This piece joins a 64 g gauge to a 1/4 inch metal-gasket face seal and leads high-purity gas into it. Lengths run from the crest of its sealing bead.

The standard fixes the front: a round bead on a 7.85 mm circle, 0.4 proud; head 11.4 across; a collar 12.65 across that ends at 4.8; bore 4.6. A captive nut with a 9.1 mm back bore, 3.1 long there, pulls on the collar's rear. It must turn freely and draw back 5 mm.

The gauge's rear face lies at 13.0. Behind it is a socket with a 7.0 mm bore, open from the front during assembly. A gas duct breaks into that bore 7.6 mm inside the rear face and must stay open. There is no room for a weld head between nut and gauge.

A hand may push 150 N sideways, 20 mm in front of the gauge's rear face. Proof pressure is 0.3 MPa. We need 3,000 a year.

The bead must seal on metal and the rear must be welded, so the choice is 316L bar, turned with bead and bore in one chucking. The bead's crest is lapped, and the piece is electropolished.

The neck is 8.9 mm across, which gives the nut 0.1 mm a side, and runs unbroken from the collar to the gauge's rear face. That leaves 8.2 mm for 3.1 mm of nut and 5.1 mm of travel. A weld on the neck would need space that isn't there. Instead a 6.96 mm tail goes 7 mm into the socket, and its end is welded from inside. It stops 0.6 mm short of the duct.

The tail is the weakest section. With a 4.6 mm bore its section modulus is 26.8 mm³, so the side load gives 150 x 20 / 26.8 = 112 MPa, below yield for soft 316L. The shoulder between neck and tail sets the depth.

The model, in build123d:

```python
"""Gland."""

from build123d import *

PLAY = 0.04
BREAK = 0.2
MOUTH_Z = -25.7
BEAD_DEPTH, BEAD_D, BEAD_H, BEAD_R = 12.7, 7.85, 0.4, 1
HEAD_D, HEAD_L, COLLAR_D, COLLAR_END = 11.4, 2.8, 12.65, 4.8
NECK_D, STEM_D, STEM_L, GLAND_BORE = 8.9, 7, 7, 4.6
BEAD_Z = MOUTH_Z + BEAD_DEPTH
NECK_END = -BEAD_Z
GLAND_L = NECK_END + STEM_L

tail = (STEM_D - PLAY) / 2
with BuildPart() as gland:
    with BuildSketch(Plane.XZ) as body:
        Polygon((GLAND_BORE / 2, BEAD_H), (HEAD_D / 2, BEAD_H), (HEAD_D / 2, HEAD_L), (COLLAR_D / 2, HEAD_L), (COLLAR_D / 2, COLLAR_END),
                (NECK_D / 2, COLLAR_END), (NECK_D / 2, NECK_END), (tail, NECK_END), (tail, GLAND_L), (GLAND_BORE / 2, GLAND_L), align=None)
        chamfer(body.vertices().group_by(Axis.X)[-1], BREAK)
        with Locations((BEAD_D / 2, BEAD_R)):
            Circle(BEAD_R)
    revolve(axis=Axis.Z)

result = gland.part
```
